- Carries a wire spool beside a welding robot's turret and holds the start of the wire's conduit above it.
- Datum: midway between two M10 threads, 44 mm apart fore and aft, on a level pad. Outward is away from the robot.
- Spindle: level, its foot on 1.6 mm washers on a plane 30 mm outward, axis 90 mm back and 172 mm up; three M8 threads on 26 mm.
- Spool cover round that axis: 152 mm radius, 108 mm deep from the same plane.
- Conduit coupling: upright, 185 mm back, 87 mm outward, shoulder 360 mm up; M12 thread 13 mm long, with a 4 mm nut.
- Motor leads are clipped 8 mm back, 48 mm up, with an M5 screw.
- Full spool: 200 N, centred 57 mm out from the spindle's plane.
- Hands reach here at spool changes.
- 4,000 yearly.

Pad, spindle and conduit need three flat faces at right angles, which one folded sheet gives without welding. The foot bends inward to the pad, and the arm at the top bends outward over the spool.

The load asks for little strength: 200 N × 0.087 m = 17 N m at the foot screws, which is 28 MPa of bending across the foot's two 11 mm holes. Stiffness matters more. With 8 mm sheet the upright tilts about 3 mrad under a full spool. The same thickness leaves 5 mm of the coupling's thread for its 4 mm nut.

The upright leans back from an 80 mm foot to a 60 mm top, to get from the pad to the spindle. The arm's underside passes 28 mm above the spool cover. A wing on the arm reaches back to the coupling's 12.2 mm hole. Bends have an inner radius of 8 mm, one thickness. The long outer edges are broken by 0.3 mm for hands, and the post is painted.

CAD program (build123d, mm):

```python
"""Spool post, drawn where it sits on the robot: X forward, Y outward, Z up. The brief's datum is at (-80, 90, 180)."""

import math
from build123d import *

EDGE_BREAK = 0.3  # on cut edges that a hand meets
CLEAR = {3: 3.4, 4: 4.5, 5: 5.5, 6: 6.6, 8: 9, 10: 11, 12: 13.5}
SPOOL_X = -170
SPOOL_Z = 352
POST_Y, POST_T, POST_TOP, POST_FOOT_Z, POST_FOOT_X, POST_W = 120, 8, 540, 180, (-118, -38), 60
POST_FOOT_Y, POST_TIP_Y, POST_WING = 74, 226, 44
CONDUIT_X, CONDUIT_Y = SPOOL_X - 95, 177  # over the tangent of a half-used spool
POST_SCREWS = [(-102, 90), (-58, 90)]
POST_CLIP = (-88, 228)  # X, Z
SPINDLE_CIRCLE = 26
FWD = (1, 0, 0)
LEFT = (0, 1, 0)
RIGHT = (0, -1, 0)
UP = (0, 0, 1)
DOWN = (0, 0, -1)


def at(x, y, z, way=UP, across=None):
    """A place whose z points along way."""
    return Plane((x, y, z), x_dir=across or ((0, way[0], 0) if way[0] else FWD), z_dir=way).location


def ring(centre, circle, count, start=None):
    """Places on a bolt circle; unless start is given, they straddle the x axis."""
    start = 180 / count if start is None else start
    return [centre * Rot(0, 0, start + 360 * k / count) * Pos(circle / 2, 0) for k in range(count)]


def oblong(u0, u1, v0, v1, r):
    """The corner circles of a rounded rectangle."""
    return [(u0 + r, v0 + r, r), (u1 - r, v0 + r, r), (u1 - r, v1 - r, r), (u0 + r, v1 - r, r)]


def contour(circles, inset=0, axis="Z", height=0):
    """Arcs and tangents, anticlockwise round circles (u, v, r); a negative r bends the outline inward."""
    point = {"X": lambda u, v: (height, u, v), "Y": lambda u, v: (u, height, v), "Z": lambda u, v: (u, v, height)}[axis]

    def on(circle, angle):
        u, v, r = circle
        return point(u + (r - inset) * math.cos(angle), v + (r - inset) * math.sin(angle))

    if len(circles) == 1:
        u, v, r = circles[0]
        return Wire.make_circle(r - inset, Plane(point(u, v), z_dir={"X": FWD, "Y": LEFT, "Z": UP}[axis]))
    pairs = list(zip(circles, circles[1:] + circles[:1]))
    normals = [math.atan2(b[1] - a[1], b[0] - a[0]) - math.acos((a[2] - b[2]) / math.dist(a[:2], b[:2])) for a, b in pairs]
    edges = []
    for k, (a, b) in enumerate(pairs):
        start, end = normals[k - 1], normals[k]
        turn = (end - start) % math.tau - math.tau * (a[2] < 0)
        edges += [Edge.make_three_point_arc(on(a, start), on(a, start + turn / 2), on(a, end)), Edge.make_line(on(a, end), on(b, end))]
    return Wire(edges)


def flat(outline, holes, inset=0):
    """A blank: a contour, less holes given as {diameter: centres}."""
    with BuildSketch() as blank:
        make_face(contour(outline, inset).edges())
        for d, centres in holes.items():
            with Locations(*centres):
                Circle(d / 2, mode=Mode.SUBTRACT)
    return blank.sketch


def bend(corner, length, thickness, quadrant):
    """A square bend along X, its inner radius one thickness; corner is where its axis starts."""
    with BuildPart() as knee:
        with BuildSketch(Plane(corner, x_dir=LEFT, z_dir=FWD)):
            Circle(2 * thickness)
            Circle(thickness, mode=Mode.SUBTRACT)
            Rectangle(3 * thickness, 3 * thickness, rotation=quadrant, align=Align.MIN, mode=Mode.INTERSECT)
        extrude(amount=length)
    return knee.part


POST_LOW, POST_HIGH = POST_FOOT_Z + 2 * POST_T, POST_TOP - 2 * POST_T
POST_ARM_X = (SPOOL_X - POST_W / 2, SPOOL_X + POST_W / 2)
SPOOL_AXIS = at(SPOOL_X, POST_Y, SPOOL_Z, LEFT)
SPINDLE_SCREWS = ring(SPOOL_AXIS, SPINDLE_CIRCLE, 3, 0)


def tab(x, root, tip, holes):
    """A flange from its bend at root to its rounded tip."""
    with BuildSketch() as flange:
        with Locations((sum(x) / 2, (root + tip) / 2)):
            Rectangle(x[1] - x[0], abs(tip - root))
        fillet([v for v in flange.vertices() if abs(v.Y - tip) < 0.01], 8)
        for d, centres in holes.items():
            with Locations(*centres):
                Circle(d / 2, mode=Mode.SUBTRACT)
    return flange.sketch


def web(corners, rounded, holes):
    with BuildSketch() as upright:
        Polygon(*corners, align=None)
        fillet([upright.vertices().sort_by_distance((*corners[k], 0))[0] for k in rounded], 14)
        for d, centres in holes.items():
            with Locations(*centres):
                Circle(d / 2, mode=Mode.SUBTRACT)
    return upright.sketch


def spool_post_flats():
    (x0, x1), (x2, x3) = POST_FOOT_X, POST_ARM_X
    corners = [(x0, POST_LOW), (x1, POST_LOW), (x1, 240), (x3, SPOOL_Z + 20), (x3, POST_HIGH), (x2, POST_HIGH), (x2, SPOOL_Z - 30), (x0, 222)]
    wing = oblong(CONDUIT_X - POST_WING / 2, SPOOL_X, CONDUIT_Y - POST_WING / 2, CONDUIT_Y + POST_WING / 2, 12)
    return (
        tab(POST_FOOT_X, POST_Y - 2 * POST_T, POST_FOOT_Y, {CLEAR[10]: POST_SCREWS}),
        web(corners, (2, 3, 6, 7), {CLEAR[8]: [(p.position.X, p.position.Z) for p in SPINDLE_SCREWS], 5: [POST_CLIP]}),
        tab(POST_ARM_X, POST_Y + POST_T, POST_TIP_Y, {}) + flat(wing, {12.2: [(CONDUIT_X, CONDUIT_Y)]}),
    )


foot, upright, arm = spool_post_flats()
with BuildPart() as post:
    extrude(Plane.XY.offset(POST_FOOT_Z) * foot, amount=POST_T, dir=UP)
    add(bend((POST_FOOT_X[0], POST_Y - 2 * POST_T, POST_LOW), POST_FOOT_X[1] - POST_FOOT_X[0], POST_T, -90))
    extrude(Plane.XZ.offset(-POST_Y) * upright, amount=POST_T, dir=RIGHT)
    add(bend((POST_ARM_X[0], POST_Y + POST_T, POST_HIGH), POST_W, POST_T, 90))
    extrude(Plane.XY.offset(POST_TOP) * arm, amount=POST_T, dir=DOWN)
    broad = [face for face in post.faces() if all(abs(edge.length - POST_T) > 0.01 for edge in face.edges())]  # every cut face has an edge across the sheet
    rims = [edge for face in broad for edge in face.outer_wire().edges()]
    chamfer([edge for edge in rims if rims.count(edge) == 1], EDGE_BREAK)

result = post.part
```
